Please design the axle for the front pivots of a prosthetic knee. It turns in two dry flanged bushes, bore 10.03 mm, each 7 mm long; their outer flange faces are 20.5 mm either side of the middle. Outside them sit two swinging arms, 6 mm thick, whose inner faces must stay 20.58 mm from the middle. Each arm has a round socket, 10 mm across and 2.5 mm deep, in its inner face, and a hole countersunk outside for a flush M6 × 12 screw. The axle must turn with the arms and hold them at that spacing. In walking, the arms load it with 2.1 kN, half at each end, square to its axis. The wearer sweats and nobody will oil it. Each knee has two, so make 800 a year.

The arms need a fixed distance, so the axle itself is the spacer: 46.16 mm long, with its ends on the socket floors. The screws can then be tightened fully without pinching the bushes.

I turn it from stainless 420, harden it to 34 HRC, and grind it to 9.98 mm, which leaves 0.05 mm in the bushes. Each end is tapped M6, 10 mm deep; the screw enters by 8.5 mm. The 5 mm tapping drills stop at 13 mm, so the middle stays solid.

Each arm pushes with 1,050 N about 4.8 mm outside the centre of its bush. On the section hollowed by the 6 mm thread, that gives 5.1 N m / 85 mm³ = 60 MPa, which is low for this steel. Chamfers of 0.3 mm lead the ends into bushes and sockets.

The model, in FreeCAD:

```python
"""Front axle."""

import FreeCAD as App
import Part
from FreeCAD import Vector
from math import radians, tan

HALF = 19.5  # from the middle to the inner face of each bush's flange
FLANGE_T, END_PLAY = 1, 0.08  # the bearings' flanges take the side load
FRONT_AXLE_D = 10
AXLE_PLAY = 0.02
LEAD = 0.3
CORE = {3: 2.5, 4: 3.3, 5: 4.2, 6: 5, 8: 6.8}  # tap drills
LINK_SOCKET = 2.5
AXLE_THREAD, AXLE_DRILL = 10, 13
LINK_Y = HALF + FLANGE_T + END_PLAY
FRONT_AXLE_LENGTH = 2 * (LINK_Y + LINK_SOCKET)

Z = Vector(0, 0, 1)


def bore(shape, mouth, outward, d, depth, point=0):
    """Cuts a hole from its mouth inward, with a drill point of that angle."""
    inward = outward * -1
    tool = Part.makeCylinder(d / 2, depth, mouth, inward)
    if point:
        tip = d / 2 / tan(radians(point / 2))
        tool = tool.fuse(Part.makeCone(d / 2, 0, tip, mouth + inward * depth, inward))
    return shape.cut(tool)


def make_front_axle():
    axle = Part.makeCylinder((FRONT_AXLE_D - AXLE_PLAY) / 2, FRONT_AXLE_LENGTH, Z * (-FRONT_AXLE_LENGTH / 2), Z)
    axle = axle.makeChamfer(LEAD, [e for e in axle.Edges if isinstance(e.Curve, Part.Circle)])
    for s in (-1, 1):
        mouth = Z * (s * FRONT_AXLE_LENGTH / 2)
        axle = bore(axle, mouth, Z * s, CORE[6], AXLE_DRILL, point=118)
        axle = bore(axle, mouth, Z * s, 6, AXLE_THREAD)
    return axle


result = make_front_axle()
Part.show(result)
```
